Needed: 8,000 a year of the right-hand side plate of a quadcopter's motor box. With its left-hand partner it joins the arm, the motor's plates and the landing foot. Datum: rotor axis and arm centre line; x outward, y up, mm.

- Upper and lower plates, 3 thick, have inner faces at y ±10. Their tabs, 5 long, stand at x -62, -38 and 37.5.
- From x -19.5 to 18.5 the upper plate spreads past this part's plane, with screw heads 2.2 high under it. The lower plate does so from x -5 to 5.
- M3 threads for flush screws: (-61, 0) and (-27.5, 0) in the arm, (37.5, 21.5) and (37.5, -28.5) in the foot.
- The ground is at y -52, and the soft foot must touch it first.
- Landing: 35 N upward on this plate at x 40.
- Light; dry outdoor use.

The plate works as a web on edge, so a light sheet is enough: phenolic laminate, 3 mm thick, drilled and routed.

Its outline follows what it must pass. Round the arm it is 33 mm high and takes four tabs. Below the motor it drops to a band from y -10 to 3.5, which passes between the spread plates and under the screw heads. Beyond the motor it opens to y 26 and -33 to reach both foot screws, and still ends 19 mm above the ground.

The band is the weakest section. At its inner end the landing gives 35 N x 62 mm / 91 mm³ = 24 MPa, while the laminate's bending strength is over 100.

Three windows take out material between the screws. The mortises have 0.1 mm of play a side and relieved corners, and all four screw holes are countersunk on the outer face.

CAD program (CadQuery, mm):

```python
"""Foot plate right."""

import cadquery as cq

TUBE = 20
PLATE = 3
HALF = TUBE / 2
CORNER, TAB, TAB_PLAY, RELIEF = 1, 5, 0.1, 0.8  # plate corners; tabs, their play and the radius of their corner reliefs
M3_CLEAR = 3.2
M3_SINK = 6.72
BOX_TABS = (-62, -38, 37.5)
BOX_CROSS = (-61, -27.5)
FOOT_SPACERS = ((37.5, 21.5), (37.5, -28.5))
FOOT_PLATE = [(-68, 16.5), (-29, 16.5), (-22, 3.5), (20.5, 3.5), (32, 26), (40, 26), (44.5, 21), (44.5, -26), (40.5, -33), (31, -33), (18.5, -HALF),
              (-23.5, -HALF), (-29, -16.5), (-68, -16.5), (-68, -7), (-66.5, -5), (-66.5, 5), (-68, 7)]
FOOT_WINDOWS = ([(-55, 1.8), (-53, 3.6), (-39.5, 3.6), (-36, 0), (-39.5, -3.6), (-53, -3.6), (-55, -1.8)],
                [(28, 0), (31.5, 3.7), (38.5, 3.7), (38.5, -3.7), (31.5, -3.7)],
                [(29.5, -18), (38, -18), (38, -21), (35.5, -23), (32, -23)])


def outline(points, corner=CORNER):
    """A polygon with rounded corners, as thick as the plate."""
    return cq.Workplane("XY").polyline(points).close().extrude(PLATE).edges("|Z").fillet(corner)


def mortises(places):
    """The mortises for tabs, with drilled corners."""
    long, wide = TAB + 2 * TAB_PLAY, PLATE + 2 * TAB_PLAY
    slots = cq.Workplane("XY").pushPoints(places).rect(long, wide).extrude(PLATE)
    reliefs = (
        cq.Workplane("XY")
        .pushPoints(places)
        .rect(long, wide, forConstruction=True)
        .vertices()
        .circle(RELIEF)
        .extrude(PLATE)
    )
    return slots.union(reliefs)


TAB_ROWS = (HALF + PLATE / 2, -HALF - PLATE / 2)

plate = outline(FOOT_PLATE)
for window in FOOT_WINDOWS:
    plate = plate.cut(outline(window))
plate = plate.cut(mortises([(x, y) for x in BOX_TABS for y in TAB_ROWS]))

result = (
    plate.faces(">Z")
    .workplane(origin=(0, 0, PLATE))
    .pushPoints([(x, 0) for x in BOX_CROSS] + list(FOOT_SPACERS))
    .cskHole(M3_CLEAR, M3_SINK, 90)
)
```
